The front of a can-lifting head needs a cover over its frame and air cylinders. Measure from the middle of the cover's top front edge. Two frame tubes have their inner faces at 610 mm either side, with M6 screw positions 100 and 145 mm back and 230 mm down. A moving crossbeam stands 180 mm back. A pan 1,410 mm wide begins 135 mm back, with its rim 282 mm down; the cans' tops are 342 mm down. The cover carries a dark pane of 250 x 76 mm, centred 60 mm to one side and 72 down, and on one cheek a small plate with air fittings, 155 mm back. Thirty a year.

One 2 mm sheet of 304, laser cut and folded, makes front, top and two cheeks. It needs no paint that could chip onto open cans, and it is passivated after welding.

- **Width:** 1,220 mm, so the cheeks fit between the frame tubes and are screwed to them through 6.6 mm holes.
- **Depth:** top and cheeks run back 165 mm, which leaves 15 mm to the crossbeam and covers the fitting plate's edge.
- **Height:** the front drops 327 mm and stops 15 mm above the cans. The cheeks stop at 265 mm, 17 mm above the pan's rim.
- **Window:** 220 x 46 mm, leaving 15 mm all round to glue the pane behind.

The top corners have reliefs so that the folds do not collide.

The model, in build123d:

```python
"""Hood. Its origin is the middle of its upper front edge."""

import math
from build123d import *

X = Vector(1, 0, 0)
Z = Vector(0, 0, 1)
CLEAR = {4: 4.5, 5: 5.5, 6: 6.6, 8: 9, 10: 11, 12: 13.5, 16: 17.5}  # ISO 273 clearance holes
PAN_T = 2
HEAD_TUBE = (50, 80, 4)
HEAD_TOP = 1300
HEAD_TUBE_Z = HEAD_TOP - HEAD_TUBE[1] / 2
HOOD_HALF, HOOD_Y, HOOD_ZS, HOOD_DEEP, HOOD_CHEEK, HOOD_WINDOW, HOOD_SCREW_YS = 610, -400, (1163, 1490), 165, 265, (220, 46, 60, 1418), (-300, -255)
CUT, STANDING = Mode.SUBTRACT, (Align.CENTER, Align.CENTER, Align.MIN)


def span(size, middle=0):
    return (middle - size / 2, middle + size / 2)


def facing(spot, way):
    return Plane(spot, z_dir=way).location


def block(xs, ys, zs, mode=Mode.ADD):
    with Locations((min(xs), min(ys), min(zs))):
        Box(*(abs(b - a) for a, b in (xs, ys, zs)), align=(Align.MIN,) * 3, mode=mode)


def bosses(d, length, way, spots, mode=Mode.ADD):
    with Locations(*[facing(spot, way) for spot in spots]):
        Cylinder(d / 2, length, align=STANDING, mode=mode)


def holes(d, depth, way, spots):
    bosses(d, depth, way, spots, CUT)


def centred(sketch, length, plane=Plane.XY, mode=Mode.ADD):
    extrude(plane.offset(-length / 2) * sketch, length, dir=plane.z_dir, mode=mode)


def bend_radius(t):
    return t if t < 3 else math.ceil(1.25 * t)


def folded(points, t, r=None):
    """Sheet folded square; points run anticlockwise round its outside."""
    r = r or bend_radius(t)
    ways = [(Vector(b) - Vector(a)).normalized() for a, b in zip(points, points[1:])]
    inward = [Z.cross(way) * t for way in ways]
    inner = [Vector(p) + step for p, step in zip(points, [inward[0], *(a + b for a, b in zip(inward, inward[1:])), inward[-1]])]
    with BuildSketch() as sketch:
        Polygon(*points, *[(p.X, p.Y) for p in reversed(inner)], align=None)
        for corners, radius in ((points[1:-1], r + t), (inner[1:-1], r)):
            fillet([sketch.vertices().sort_by_distance(corner)[0] for corner in corners], radius)
    return sketch.sketch


def channel(wide, high, t, r=None):
    return folded([(-wide / 2, high), (-wide / 2, 0), (wide / 2, 0), (wide / 2, high)], t, r)


high, relief = HOOD_ZS[1] - HOOD_ZS[0], 2 * PAN_T + 0.5
wide, tall, x, z = HOOD_WINDOW
with BuildPart() as part:
    centred(folded([(HOOD_DEEP, 0), (0, 0), (0, -high)], PAN_T), 2 * (HOOD_HALF - relief), Plane.YZ)
    extrude(Plane.XY.offset(-HOOD_CHEEK) * channel(2 * HOOD_HALF, HOOD_DEEP, PAN_T), HOOD_CHEEK - relief, dir=Z)
    block(span(wide, x), (0, PAN_T), span(tall, z - HOOD_ZS[1]), CUT)
    holes(CLEAR[6], 2 * HOOD_HALF, X, [(-HOOD_HALF, y - HOOD_Y, HEAD_TUBE_Z - HOOD_ZS[1]) for y in HOOD_SCREW_YS])

result = part.part
```
